Inside a 6 kV bushing, a 12 mm live stem runs through a hollow porcelain whose lower end hangs in the transformer's oil. Something must close that end round the stem.

- Porcelain: bore 34 mm, outside 70 mm, flat end face with a 3 mm outer rounding. Take this face as datum.
- A 4 mm pin, 60 mm long, crosses the stem 15 mm above the datum and sits in an 8 mm slot in the porcelain, open downward.
- Tightening the cable outside puts up to 10 N m on the stem; the pin passes it to the porcelain.
- An M12 nut, 18 mm across flats, pulls the part up against the datum face.
- Oil must enter the bushing freely.
- Hot mineral oil, about 100 °C. 600 a year.

The pin needs backing. With 10 N m on the stem, the slot's edges catch the pin near its ends, 30 mm out, with 10/(2 × 0.03) = 167 N. A bare pin would bend over 24 mm, at 167 × 24/6.3 = 640 MPa. So a 32 mm spigot, 24 high, fills the bore to within 1 mm and carries the pin in a cross slot, which leaves 14 mm free, at 167 × 14/6.3 = 370 MPa.

The slot is 4 mm wide, so that it grips the pin sideways. A 4.5 mm hole would leave 0.25 mm of play on each side of the pin, and at 167 N the pin bends only 167 × 10² × (3 × 24 - 10)/(6 × 200,000 × 12.6) = 0.07 mm at the spigot's rim, so it would still bend over 24 mm, at 640 MPa. Up the stem the slot is 5 mm long, so that the nut pulls the part against the datum face and not against the pin, as it could in a tight round hole.

Below it, a flange 60 across and 8 thick bears on the porcelain's end, inside its rounded edge, and takes the nut. The 12.5 mm bore centres the stem.

Four 4 mm holes on a 12 mm radius let oil in. They stand at 45° to the pin, so they miss its slot, and they open just outside the nut's flats.

Phenolic laminate insulates, stands hot oil and is kinder to porcelain than metal. It is turned from rod, then drilled, and the slot is milled from both sides.

CAD program (FreeCAD, mm):

```python
"""HV stem guide. Centres the stem in the porcelain's tail, backs its key pin, and lets oil in"""

import math

import FreeCAD as App
import Part
from FreeCAD import Vector

HV_GUIDE_T = 8
HV_SPIGOT_D = 32
HV_SPIGOT_H = 24
HV_STEM_HOLE = 12.5
HV_GUIDE_D = 60
HV_VENT_D = 4
HV_VENT_R = 12
HV_KEY_Z = 15
HV_GUIDE_KEY_W = 4  # tight on the pin, to back it
HV_GUIDE_KEY_L = 5  # along the stem, so that the nut seats the flange and doesn't load the pin
HV_STUD_ANGLES = (45, 135, 225, 315)


def cross_slot(z, width, length, reach):
    """Round-ended cutter along Y at height z, its length along Z, reach to each side."""
    r, s = width / 2, (length - width) / 2
    outline = Part.Wire([
        Part.makeLine(Vector(-r, -reach, z - s), Vector(-r, -reach, z + s)),
        Part.Arc(Vector(-r, -reach, z + s), Vector(0, -reach, z + s + r), Vector(r, -reach, z + s)).toShape(),
        Part.makeLine(Vector(r, -reach, z + s), Vector(r, -reach, z - s)),
        Part.Arc(Vector(r, -reach, z - s), Vector(0, -reach, z - s - r), Vector(-r, -reach, z - s)).toShape(),
    ])
    return Part.Face(outline).extrude(Vector(0, 2 * reach, 0))


def hole(x, y, d):
    """Drill along Z through the whole part."""
    return Part.makeCylinder(d / 2, HV_GUIDE_T + HV_SPIGOT_H + 2, Vector(x, y, -HV_GUIDE_T - 1))


flange = Part.makeCylinder(HV_GUIDE_D / 2, HV_GUIDE_T, Vector(0, 0, -HV_GUIDE_T))
spigot = Part.makeCylinder(HV_SPIGOT_D / 2, HV_SPIGOT_H)
part = flange.fuse(spigot).removeSplitter()

part = part.cut(hole(0, 0, HV_STEM_HOLE))
for angle in HV_STUD_ANGLES:
    a = math.radians(angle)
    part = part.cut(hole(HV_VENT_R * math.cos(a), HV_VENT_R * math.sin(a), HV_VENT_D))
part = part.cut(cross_slot(HV_KEY_Z, HV_GUIDE_KEY_W, HV_GUIDE_KEY_L, HV_SPIGOT_D))

result = part
Part.show(result)
```
